- Backbone of a laser head; slides ±25 mm vertically for focus.
- Datum: where the beam passes through it. Positions (x, z) in mm.
- Front: guide blocks centred at (−28, 275) and (−28, 395), four M5 each, 32 wide by 36 high; focus nut, M5 at (17, 434), (39, 434); beam tube with 24 mm pilot, M5 at (±28, ±14).
- Back: 7 kg laser source, M6 at (±30, 130), (0, 520), adjustable by 1 mm; M4 for shutter (±16, 88), combiner (±13, 57), mirror block (±13, 26), driver (±35, −140).
- Plugs 13 mm thick pass at z 550, x −38 to 10, and z −88, x −45 to 9; a 4 mm lead at (−48, −30).
- A cover, 127 inside, runs from z −188 to 580: M4 into the side edges at z −140, 530, and into the ends at x ±40.
- 80 a year.

Everything that shapes the beam hangs on one flat plate, so it all moves together when the focus changes. The cover sets the outline, 127 × 768 mm. The thickness is 10 mm: M4 threads in the edges keep 3 mm on each side, and the M5 heads over the guide blocks sink 1 mm below the surface with metal left under them.

The source must be set onto the beam's axis. Its M6 screws pass through 8 mm holes, which gives 1 mm each way, and three tapped M6 holes take jack screws that tilt it. The beam tube is centred by a reamed 24 mm hole, as it should never need setting.

Two 18 mm slots let the plugs through. 6061 keeps the moving weight low. The outline and slots are laser-cut, the holes drilled in a jig so that heads are interchangeable, and the plate is left bare.

The model, in FreeCAD:

```python
"""Optical plate."""

import FreeCAD as App
import Part
from FreeCAD import Vector

RIGHT, AFT, FORE, UP = (Vector(*v) for v in ((1, 0, 0), (0, 1, 0), (0, -1, 0), (0, 0, 1)))
SIDES = (1, -1)
PITCH = {3: 0.5, 4: 0.7, 5: 0.8, 6: 1, 8: 1.25, 10: 1.5, 12: 1.75, 14: 2, 16: 2}
TAP_DRILL = {3: 2.5, 4: 3.3, 5: 4.2, 6: 5, 8: 6.8, 10: 8.5, 12: 10.2, 14: 12, 16: 14}
CLEAR = {3: 3.4, 4: 4.5, 5: 5.5, 6: 6.6, 8: 9, 10: 11, 12: 13.5, 14: 15.5}
SUNK_HEAD = 2.24  # ISO 10642, times the thread
DRILL_POINT = 0.3  # 118 degree point, times the drill
EDGE = 0.5  # lead-in chamfer
MODULE = 40
RAIL_PITCH = 60
BLOCK_H = 30
BLOCK_SINK = 1  # countersunk heads lie this deep, so that stock screws reach 5 into a block
BLOCK_HOLES = [(a, b) for a in (-18, 18) for b in (-16, 16)]  # along and across the rail
HOUSING_H = 1000
ROLLER_D = 100
SUPPORTS = [(195, 940), (375, 940)]
FRAME_T = 12
FRAME_TOP = HOUSING_H + FRAME_T
POST_L = 613
POST_TOP = FRAME_TOP + POST_L
BEAM_TOP = POST_TOP + 2 * MODULE
CARRIAGE_Z = BEAM_TOP + BLOCK_H
FOCUS_X = 28
FOCUS_RAIL_Z = 20
NUT_Z = 119
NUT_SCREWS = (-11, 11)
WORKING_DISTANCE, LENS_FACE, SCANNER_Z = 370, 36, (-24, 45)  # the f 375 lens is in focus on the web at the middle of the focus slide
BEAM_HEIGHT = SUPPORTS[0][1] + ROLLER_D // 2 + WORKING_DISTANCE + LENS_FACE - SCANNER_Z[0]
OPTICS_DROP = CARRIAGE_Z - BEAM_HEIGHT
LASER_W = 130
LASER_Z = (1232 - BEAM_HEIGHT, 2000 - BEAM_HEIGHT)
LASER_SKIN = 1.5
OPTICS_W, OPTICS_T = LASER_W - 2 * LASER_SKIN, 10
COVER_SCREWS, CAP_SCREWS = (-140, 530), (-40, 40)
SOURCE_SCREWS = [(-30, 130), (30, 130), (0, 520)]
SOURCE_HOLE = 8
SOURCE_JACKS = [(-30, 143), (30, 143), (13, 520)]
SOURCE_SOCKETS, SOURCE_SOCKET_Z = {"power": -38, "control": -22, "in": -6, "out": 10}, 550
SHUTTER_SCREWS = [(-16, 88), (16, 88)]
COMBINER_SCREWS = [(-13, 57), (13, 57)]
MIRROR_BLOCK_SCREWS = [(-13, 26), (13, 26)]
SHUTTER_WAY, SHUTTER_WAY_D = (-48, -30), 10
DRIVER_SCREWS = [(-35, -140), (35, -140)]
DRIVER_SOCKETS = {"data": -45, "power": -27, "x": -9, "y": 9}
DRIVER_SOCKET_Z = -88
TUBE_PILOTS = (24, 40)
TUBE_SCREWS = [(a, b) for a in (-28, 28) for b in (-14, 14)]


def span(pair):
    return abs(pair[1] - pair[0])


def slot(ends, z, width):
    """A slot through the plate, its end centres at the two x of ends."""
    (a, b), r = ends, width / 2
    edges = [
        Part.LineSegment(Vector(a, 0, z - r), Vector(b, 0, z - r)).toShape(),
        Part.Arc(Vector(b, 0, z - r), Vector(b + r, 0, z), Vector(b, 0, z + r)).toShape(),
        Part.LineSegment(Vector(b, 0, z + r), Vector(a, 0, z + r)).toShape(),
        Part.Arc(Vector(a, 0, z + r), Vector(a - r, 0, z), Vector(a, 0, z - r)).toShape(),
    ]
    return Part.Face(Part.Wire(edges)).extrude(AFT * OPTICS_T)


def hole(points, out, contour):
    """Holes of this contour (radius, depth) into the face that looks toward out."""
    tools = []
    inward = out * -1
    for at in points:
        for (r1, z1), (r2, z2) in zip(contour, contour[1:]):
            if z1 == z2:
                continue
            start = Vector(*at) + inward * z1
            if r1 == r2:
                tools.append(Part.makeCylinder(r1, z2 - z1, start, inward))
            else:
                tools.append(Part.makeCone(r1, r2, z2 - z1, start, inward))
    return tools


def drill(points, out, d, depth):
    return hole(points, out, [(d / 2, 0), (d / 2, depth)])


def ream(points, out, d, depth):
    return hole(points, out, [(d / 2 + EDGE, 0), (d / 2, EDGE), (d / 2, depth)])


def tap(points, out, size, depth, blind=True):
    """A metric thread; a blind one is drilled three pitches deeper."""
    core, floor = TAP_DRILL[size], depth + 3 * PITCH[size] * blind
    below = [(core / 2, depth), (core / 2, floor), (0, floor + DRILL_POINT * core)] * blind
    return hole(points, out, [(size / 2, 0), (size / 2, depth), *below])


def countersink(points, out, size, depth, below=0):
    d, head = CLEAR[size], SUNK_HEAD * size + 2 * below
    return hole(points, out, [(head / 2, 0), (d / 2, (head - d) / 2), (d / 2, depth)])


FOCUS_BLOCK_SCREWS = [(-FOCUS_X + b, OPTICS_DROP + FOCUS_RAIL_Z + s * RAIL_PITCH + a) for s in SIDES for a, b in BLOCK_HOLES]
FOCUS_NUT_SCREWS = [(FOCUS_X + a, OPTICS_DROP + NUT_Z) for a in NUT_SCREWS]

plate = Part.makeBox(OPTICS_W, OPTICS_T, span(LASER_Z), Vector(-OPTICS_W / 2, 0, LASER_Z[0]))

cuts = []
for sockets, z in ((SOURCE_SOCKETS, SOURCE_SOCKET_Z), (DRIVER_SOCKETS, DRIVER_SOCKET_Z)):
    ends = min(sockets.values()), max(sockets.values())
    cuts.append(slot(ends, z, 18))
cuts += ream([(0, 0, 0)], FORE, TUBE_PILOTS[0], OPTICS_T)
cuts += countersink([(x, OPTICS_T, z) for x, z in FOCUS_BLOCK_SCREWS + FOCUS_NUT_SCREWS], AFT, 5, OPTICS_T, BLOCK_SINK)
cuts += countersink([(x, 0, z) for x, z in MIRROR_BLOCK_SCREWS], FORE, 4, OPTICS_T)
cuts += drill([(x, 0, z) for x, z in SOURCE_SCREWS], FORE, SOURCE_HOLE, OPTICS_T)
cuts += tap([(x, 0, z) for x, z in SOURCE_JACKS], FORE, 6, OPTICS_T, blind=False)
cuts += drill([(SHUTTER_WAY[0], 0, SHUTTER_WAY[1])], FORE, SHUTTER_WAY_D, OPTICS_T)
cuts += drill([(x, 0, z) for x, z in TUBE_SCREWS], FORE, CLEAR[5], OPTICS_T)
cuts += drill([(x, 0, z) for x, z in SHUTTER_SCREWS + COMBINER_SCREWS + DRIVER_SCREWS], FORE, CLEAR[4], OPTICS_T)
for side, end in zip(SIDES, LASER_Z[::-1]):
    cuts += tap([(side * OPTICS_W / 2, OPTICS_T / 2, z) for z in COVER_SCREWS], RIGHT * side, 4, 10)
    cuts += tap([(x, OPTICS_T / 2, end) for x in CAP_SCREWS], UP * side, 4, 12)

result = plate.cut(cuts)
Part.show(result)
```
